A high-vacuum gate valve has a body of 3 mm 304 sheet with one port flange on each broad side. The gate seals on the inner end of one flange, and a counterplate braces on the other. Distances run inward from the port face.

- Port: CF100 to ISO 3669, copper gasket, with access for helium at the joint. M8 x 35 bolts enter through a 20 mm mating flange.
- Clear bore: 100 mm.
- Body wall: from 17.7 to 20.7 mm, with a 120.2 mm hole.
- Seat: flat at 21.0 mm, for an O-ring on a 109 mm circle or a 118 mm counterplate, under up to 2,250 N.
- Welding shifts the wall by up to 0.3 mm, yet the two seats must end parallel and 28 mm apart.
- The travelling seal passes 0.9 mm from the seat.
- Service: 1e-9 mbar, 150 °C bake, leakage below 2e-9 mbar l/s.
- Quantity: 1,600 a year.

One piece has to be both a standard CF100 port and a gate seat, on a body that moves when welded. I turn it from a forged 304 ring: it welds to the sheet, and the grain runs round the ring rather than through the sealing wall.

A 120 mm spigot fills the hole in the wall and ends flush inside, so the seam can lie on the vacuum side and leave no crevice there. The finished seat, 101 to 116 mm across, stands 0.3 mm proud of the spigot. After welding it can be turned to its final plane without the tool touching the wall, and the O-ring's 109 mm circle runs near its middle.

The knife edge has its tip on 115.3 mm, 0.65 mm below the face, and is also finished after welding. A ring welded in at its final size would, where the wall shifts 0.3 mm outward, leave the seat 0.3 mm short of its plane. So I first turn the ring with 0.5 mm more on the seat and on the port face, which leaves at least 0.5 − 0.3 = 0.2 mm to cut on each, and its recess, knife and leak grooves are cut only after welding. The program draws this ring, and with FINISHED = true the finished flange. A wall that shifts 0.3 mm inward ends level with the finished seat, so there the tool must stop at 118 mm, short of the seam. The sixteen M8 threads run through. Bolts reach 35 − 20 = 15 mm in at most, 2.7 mm short of the body wall. Two grooves, 1.5 mm wide, lead helium from the rim to the gasket.

CAD program (OpenSCAD, mm):

```openscad
// Port flange, as turned for welding. The bolt holes take M8 x 35 through a standard mating flange.
// The finished port face is z = 0, and distances inward from it are negative z.

$fn = 96;
TURNED_FN = 360;
EPS = 0.01;

RUNNER = [12, 28, 8];
RUNNING_PLAY = 0.3;
FLANGE_D = 152;
BORE = 100;
FACE_TO_FACE = 70;
BOLT_CIRCLE = 130.3;
BOLTS = 16;
BOLT_D = 8;
RECESS_D = 120.6;
RECESS_DEEP = 1.2;
KNIFE_D = 115.3;
KNIFE_DEEP = 0.65;
KNIFE_ANGLE = 20;
LEAK_W = 1.5;
LEAK_DEEP = 1;
SPIGOT_D = 120;
SEAT_D = 116;
SEAT_SPAN = 28;  // the seats stand proud of the walls, to be turned after welding
WALL = 3;
BORE_CHAMFER = 0.5;
RIM_CHAMFER = 0.8;
STOCK = 0.5;  // on the seat and the port face, to be cut after welding
FINISHED = false;  // true draws the flange after its last cuts
POCKET_T = RUNNER[1] + 2 * RUNNING_PLAY;
BODY_T = POCKET_T + 2 * WALL;
FLANGE_T = (FACE_TO_FACE - BODY_T) / 2;

KNIFE_ROOT = KNIFE_DEEP + (RECESS_D - KNIFE_D) / 2 * tan(KNIFE_ANGLE);
KNIFE_HEEL = KNIFE_D - 2 * (RECESS_DEEP - KNIFE_DEEP) * tan(KNIFE_ANGLE);
SEAT_Z = (SEAT_SPAN - FACE_TO_FACE) / 2;
SPIGOT_Z = -FLANGE_T - WALL;

// The finished flange's section, which is revolved about z.
module half_section() {
    polygon([
        // bore and seat
        [BORE / 2, SEAT_Z + BORE_CHAMFER],
        [BORE / 2 + BORE_CHAMFER, SEAT_Z],
        [SEAT_D / 2, SEAT_Z],
        // flange back
        [SEAT_D / 2 + 1, SPIGOT_Z],
        [SPIGOT_D / 2, SPIGOT_Z],
        [SPIGOT_D / 2, -FLANGE_T],
        [FLANGE_D / 2 - RIM_CHAMFER, -FLANGE_T],
        [FLANGE_D / 2, -FLANGE_T + RIM_CHAMFER],
        // flange face
        [FLANGE_D / 2, -RIM_CHAMFER],
        [FLANGE_D / 2 - RIM_CHAMFER, 0],
        // knife
        [RECESS_D / 2, 0],
        [RECESS_D / 2, -KNIFE_ROOT],
        [KNIFE_D / 2, -KNIFE_DEEP],
        [KNIFE_HEEL / 2, -RECESS_DEEP],
        // recess floor
        [BORE / 2 + BORE_CHAMFER, -RECESS_DEEP],
        [BORE / 2, -RECESS_DEEP - BORE_CHAMFER]
    ]);
}

// The section for welding: seat and port face carry their stock, and the recess is still solid.
module ring_section() {
    polygon([
        // bore and seat
        [BORE / 2, SEAT_Z + BORE_CHAMFER],
        [BORE / 2 + BORE_CHAMFER + STOCK, SEAT_Z - STOCK],
        [SEAT_D / 2, SEAT_Z - STOCK],
        [SEAT_D / 2, SEAT_Z],
        // flange back
        [SEAT_D / 2 + 1, SPIGOT_Z],
        [SPIGOT_D / 2, SPIGOT_Z],
        [SPIGOT_D / 2, -FLANGE_T],
        [FLANGE_D / 2 - RIM_CHAMFER, -FLANGE_T],
        [FLANGE_D / 2, -FLANGE_T + RIM_CHAMFER],
        // flange face
        [FLANGE_D / 2, -RIM_CHAMFER],
        [FLANGE_D / 2 - RIM_CHAMFER - STOCK, STOCK],
        [BORE / 2, STOCK]
    ]);
}

module bolt_holes() {
    for (i = [0 : BOLTS - 1])
        rotate([0, 0, (i + 0.5) * 360 / BOLTS])
            translate([BOLT_CIRCLE / 2, 0, -FLANGE_T - 1])
                cylinder(d = BOLT_D, h = FLANGE_T + 2);
}

module leak_grooves() {
    translate([0, 0, -LEAK_DEEP])
        linear_extrude(LEAK_DEEP + EPS)
            difference() {
                square([FLANGE_D + 2, LEAK_W], center = true);
                circle(r = RECESS_D / 2 - 0.5, $fn = TURNED_FN);
            }
}

module flange() {
    difference() {
        rotate_extrude($fn = TURNED_FN) {
            if (FINISHED) half_section();
            else ring_section();
        }
        bolt_holes();
        if (FINISHED) leak_grooves();  // leak-test grooves
    }
}

flange();
```
